This panel covers one drive wheel bay on the side of a battery cart. It keeps feet and dirt out, lets the drive's warm air escape, and comes off whenever the wheel nut is serviced.

Heights are from the floor, lengths from the seam at its front end. The next seam is at 1645 mm. The frame rail above begins at 430 mm, and the lower edge belongs at 90 mm. Tapped M6 holes wait at height 410 (15, 615, 1215, 1525 and 1630 mm along) and at height 120 (15, 300, 1170 and 1630 mm).

The wheel's axle is at 560 mm. A lifting eye sits behind the panel at 1370 mm, just under the rail, and its tackle needs an opening 200 mm wide and 100 mm deep. The panel takes only knocks from knees and boots. The same panel should fit both sides of the cart: 120 a year.

One flat sheet does it: 3 mm DC01, laser-cut and painted. Being flat, with plain holes, it turns over to suit either side of the cart.

The blank is 1643 x 339 mm. That leaves 1 mm at each seam and 1 mm under the rail, so the panel comes off without disturbing its neighbours. The nine holes are 7 mm for M6 screws, which takes up the tolerance of a welded frame.

A notch 230 mm wide runs from the top edge down to 310 mm above the floor and clears the lifting tackle. Screws 40 mm to either side of it hold the weakened edge.

Air leaves through a cut pattern centred over the axle: a 60 mm eye, two curved slots, a window and a 6 mm slit round them, roughly 150 cm² in all. Three bridges of 14 mm hold the middle in place. The laser cuts it all in the same pass.

The part in OpenSCAD (millimetres):

```openscad
// Drive skirt.

$fn = 192;

HEIGHT = 530;
SHEET_T = 3;
RAIL = [100, 50, 6];  // channel: back, legs, wall
SKIRT_Z = 90;
SEAM_GAP = 2;
RAIL_Z = HEIGHT - RAIL[0];
SEAMS = [510, 2155];
SCREW_EDGE = 15;
TOP_SCREW_Z = 410;
LOW_SCREW_Z = 120;
LUG_Y = 1880;
LUG_NOTCH = [230, 120];
VENT_Y = 1070;
VENT_Z = 275;
VENT_R = 133;
VENT_SLIT = 6;
VENT_BRIDGE = 14;
VENT_HEAD = 306;
VENT_SHOULDER = 40;
VENT_TOP = 88;
VENT_EYE_D = 60;
VENT_BAND = [75, 96];
VENT_WINDOW = [76, 34];
LOW_SCREW_YS = [810, 1680];
LUG_TAB_YS = [LUG_Y - 155, LUG_Y + 155];

SEAM_SCREW_YS = [SEAMS[0] + SCREW_EDGE, SEAMS[1] - SCREW_EDGE];
SILL_YS = concat(SEAM_SCREW_YS, LOW_SCREW_YS);
TAB_YS = concat(LUG_TAB_YS, [1125]);
SIDE_SCREWS = concat(
    [for (y = concat(SEAM_SCREW_YS, TAB_YS)) [y, TOP_SCREW_Z]],
    [for (y = SILL_YS) [y, LOW_SCREW_Z]]
);

module rounded_rectangle(size, radius) {
    offset(r = radius) offset(delta = -radius) square(size, center = true);
}

module vent_outline(inset) {
    r = VENT_R - inset;
    head = VENT_HEAD / 2 - inset;
    shoulder = VENT_SHOULDER + inset;
    top = VENT_TOP - inset;
    polygon(concat(
        [[r, shoulder], [head, shoulder], [head, top], [-head, top], [-head, shoulder], [-r, shoulder]],
        [for (a = [180 : 360 / $fn : 360]) r * [cos(a), sin(a)]]
    ));
}

// An eye, two curved slots, a window and a slit round them, broken by three bridges.
module side_vent() {
    bridge_x = (VENT_WINDOW[0] + 3 * VENT_BRIDGE) / 2;
    difference() {
        union() {
            difference() {
                circle(VENT_BAND[1]);
                circle(VENT_BAND[0]);
                translate([-VENT_HEAD / 2, 0]) square([VENT_HEAD, VENT_R]);
            }
            difference() {
                vent_outline(0);
                vent_outline(VENT_SLIT);
            }
        }
        for (p = [[0, -VENT_R], [-bridge_x, VENT_TOP], [bridge_x, VENT_TOP]])
            translate(p) square([VENT_BRIDGE, VENT_R], center = true);
    }
    translate([0, VENT_TOP - VENT_WINDOW[1] / 2]) square(VENT_WINDOW, center = true);
    circle(d = VENT_EYE_D);
}

// A panel between two seams with its screw holes; x counts from the first seam and y from the floor.
module skirt_blank(start, end, screws) {
    difference() {
        translate([(end - start) / 2, (SKIRT_Z + RAIL_Z - 1) / 2])
            rounded_rectangle([end - start - SEAM_GAP, RAIL_Z - SKIRT_Z - 1], 2);
        for (s = screws)
            translate([s[0] - start, s[1]]) circle(d = 7);
    }
}

module lug_notch(start) {
    translate([LUG_Y - start, RAIL_Z])
        rounded_rectangle([LUG_NOTCH[0], 2 * LUG_NOTCH[1]], 15);
}

linear_extrude(SHEET_T)
    difference() {
        skirt_blank(SEAMS[0], SEAMS[1], SIDE_SCREWS);
        lug_notch(SEAMS[0]);
        translate([VENT_Y - SEAMS[0], VENT_Z]) side_vent();
    }
```
